This is the floor plate of a stage light that stands on feet or hangs base up. Datum: x from the centreline, y rearwards from mid-depth, z up from the plate's underside.

- Feet, M6: (±231, -95), (±231, 92).
- Side bulkheads above: M4 at (±231, 45); M5 at (±231, -52) and (±231, 8).
- Four hanging receptacles, 12 mm barrels: (±105, -22), (±211, -22), with M4 screws 13 mm fore and aft. Each pulls 400 N on its inside flange. A 6 mm steel plate underneath takes the bending; it also fixes by M5 at (±38, -86).
- Circuit boards: M3 on 101 x 51 rectangles centred at (0, 47) and (±120, 47), held 8 mm above the underside.
- Other units, M3: (±55, -56), (±55, 0), (±143, -22), (±173, -22).
- Rear panel's inner face: y 110.5; M4 at x 0 and ±130, z 13.
- Corner posts' rear faces: y -114; M3 at x ±226 and ±238, z 11. Each post's other leg, 2 mm thick and up to z 43.5, has its outer face from (±217, -116) back to (±197.5, -52), and closes the side between the front tab and the arm's end.
- Front wall's underside: z 44. Close up to it, but let cooling air in; no 12.5 mm ball may pass.
- Two M4 earth points.
- 2,000 a year.

Nearly every neighbour screws to this plate, so it is one folded sheet: 2 mm DC01 steel, laser cut, folded and powder coated with the earth points masked. Steel takes pressed-in nuts, studs and standoffs well.

The front edge tapers back on both sides as two arms. Upstands 43.5 mm high along them stop 0.5 mm below the front wall, and stiffen the edge. Each arm has twelve 5 x 24 mm air slots, too narrow for the 12.5 mm ball.

The rear flange is 21 mm high and the two front tabs 18 mm, enough to hold the panel's and posts' nuts. But the outer post nuts, at x ±238, sit only 4.5 mm from the line of the plate's sides, and a pressed-in M3 nut needs 4.8 mm: above the bend, each tab therefore runs on 1 mm past the side, behind the post, which gives the nut 5.5 mm. The receptacles pass through 12.5 mm holes, so their flanges press the sheet against the thick plate below and their screws carry none of the pull. The upstands are separate flanges with open corners, which spares welding, but the notches between them are where I expect the sheet to yield first.

CAD program (CadQuery, mm):

```python
"""Base. Here z starts at the ground under the feet, 17 mm below the plate's underside; x and y are the brief's."""

import cadquery as cq

FLOOR = 17
HALF = 242.5  # the bulkheads' outer faces, and the ends of the panels
SKIN = 2
STEEL = 1.5
BASE_T = 2
CHIN = 61
BACK = 112
POST_Y = -116
POST_X = 217
NOSE, ARM_END = (64, -101), (193, -49.5)  # the base's tapered arms
OMEGA_PITCH = 106
OMEGA_X, HANG_Y, BARREL_D = 158, -22, 12  # each hanging bracket takes two receptacles; both brackets stand in line under the centre of mass
FLANGE = 21
BOARD_L, BOARD_W, BOARD_Y, BOARD_PITCH, BOARD_INSET = 110, 60, 47, 120, 4.5
SUPPLY_HOLES = [(x, y) for x in (-55, 55) for y in (-28, 28)]  # this and the other units' patterns follow no one catalogue
UNIT_HOLES = [(-15, 0), (15, 0)]
BOARD_HOLES = [(x * (BOARD_L / 2 - BOARD_INSET), y * (BOARD_W / 2 - BOARD_INSET)) for x in (-1, 1) for y in (-1, 1)]
RECEPTACLE_HOLES = [(0, -13), (0, 13)]
CLEAR = {2.5: 2.9, 3: 3.4, 4: 4.5, 5: 5.5, 6: 6.6}
CLINCH = {3: (4.2, 6.3, 1.5), 4: (5.4, 7.9, 2), 5: (6.4, 8.7, 2), 6: (8.7, 11, 4)}  # shank, body, height


def paired(points):
    """Each place, and its mirror image on the left."""
    return [(s * x, y) for x, y in points for s in (-1, 1)]


def around(units, holes):
    return [(u + x, v + y) for u, v in units for x, y in holes]


DECK = FLOOR + BASE_T
SUPPLY, FILTER, NETWORK = (0, -28), (-OMEGA_X, HANG_Y), (OMEGA_X, HANG_Y)
BOARDS = [(n * BOARD_PITCH, BOARD_Y) for n in (-1, 1, 0)]
RECEPTACLES = [(x + n * OMEGA_PITCH / 2, HANG_Y) for x in (-OMEGA_X, OMEGA_X) for n in (-1, 1)]
STUDS = [(x, 92) for x in (-165, -140)]  # earth studs; the first takes the mains inlet's earth alone
FEET = paired([(231, -95), (231, 92)])
POST_SCREWS = paired([(x, 28) for x in (226, 238)])
BACK_SCREWS = [(x, 30) for x in (-130, 0, 130)]
FLOOR_SCREWS = paired([(231, 45)])
ARM_SCREWS = paired([(231, y) for y in (HANG_Y - 30, HANG_Y + 30)])
ADAPTOR_SCREWS = paired([(38, -86)])
RECEPTACLE_SCREWS = around(RECEPTACLES, RECEPTACLE_HOLES)
UNIT_SCREWS = around([SUPPLY], SUPPLY_HOLES) + around([FILTER, NETWORK], UNIT_HOLES)


def flange(a, b, height, t=STEEL):
    """A flange folded up from the edge a-b of a level sheet that lies to the left of that edge."""
    a, b = cq.Vector(a), cq.Vector(b)
    return (
        cq.Workplane(cq.Plane(origin=b, xDir=(b - a).cross(cq.Vector(0, 0, 1)), normal=a - b))
        .moveTo(-t, 0)
        .lineTo(0, 0)
        .tangentArcPoint((2 * t, 2 * t))
        .lineTo(2 * t, height)
        .lineTo(t, height)
        .lineTo(t, 2 * t)
        .tangentArcPoint((-t, -t))
        .lineTo(-t, t)
        .close()
        .extrude((b - a).Length)
    )


bend, tab = 2 * BASE_T, POST_Y + SKIN + 2 * BASE_T
arm = (cq.Vector(*ARM_END) - cq.Vector(*NOSE)).normalized()
inward = cq.Vector(-arm.y, arm.x)
end = cq.Vector(*ARM_END, FLOOR) + inward * bend
corner = cq.Vector(NOSE[0] + bend * inward.x / (1 + inward.y), NOSE[1] + bend, FLOOR)
back, height = BACK - STEEL - bend, CHIN - 0.5 - FLOOR
tip = end + arm * 6.5

# above the bend, the front tabs run on past the plate's sides: the outer post nuts need 4.8 mm to the edge
ear = cq.Workplane("XY", origin=(HALF, tab - bend, FLOOR + bend)).box(1, BASE_T, 18 - bend, centered=False)

# air inlets in the arms
inlets = (
    cq.Workplane(cq.Plane(origin=(*NOSE, FLOOR + 24), xDir=arm, normal=inward * -1))
    .pushPoints([(26 + 9 * n, 0) for n in range(12)])
    .slot2D(24, 5, 90)
    .extrude(-BASE_T)
)

# the right half, then both
base = (
    cq.Workplane("XY", origin=(0, 0, FLOOR))
    .polyline([
        (0, corner.y),
        (corner.x, corner.y),
        (tip.x, tip.y),
        (POST_X + 1.5, tab),
        (HALF, tab),
        (HALF, back),
        (0, back),
    ])
    .close()
    .extrude(BASE_T)
    .union(flange(corner + arm * 1.2, end, height, BASE_T))
    .union(flange((POST_X + 3.5, tab, FLOOR), (HALF, tab, FLOOR), 18, BASE_T))
    .union(ear)
    .cut(inlets)
    .mirror("YZ", union=True)
)

# front and back flanges
base = (
    base
    .union(flange((1.2 - corner.x, corner.y, FLOOR), (corner.x - 1.2, corner.y, FLOOR), height, BASE_T))
    .union(flange((HALF, back, FLOOR), (-HALF, back, FLOOR), FLANGE, BASE_T))
)

# holes in the floor
base = (
    base.copyWorkplane(cq.Workplane("XY", origin=(0, 0, DECK)))
    .pushPoints(UNIT_SCREWS).hole(CLEAR[3])
    .pushPoints(FLOOR_SCREWS).hole(CLEAR[4])
    .pushPoints(ARM_SCREWS).hole(CLEAR[5])
    .pushPoints(FEET).hole(CLEAR[6])
    .pushPoints(around(BOARDS, BOARD_HOLES)).hole(CLINCH[3][0])
    .pushPoints(ADAPTOR_SCREWS).hole(CLINCH[5][0])
    .pushPoints(RECEPTACLES).hole(BARREL_D + 0.5)
    .pushPoints(RECEPTACLE_SCREWS).hole(CLEAR[4])
    .pushPoints(STUDS).hole(4)
)

# holes in the flanges at the posts and at the back
base = (
    base.copyWorkplane(cq.Workplane("XZ", origin=(0, tab - bend, 0)))
    .pushPoints(POST_SCREWS).hole(CLINCH[3][0], 2 * BASE_T)
    .copyWorkplane(cq.Workplane("XZ", origin=(0, back + BASE_T, 0)))
    .pushPoints(BACK_SCREWS).hole(CLINCH[4][0], 2 * BASE_T)
)

result = base
```
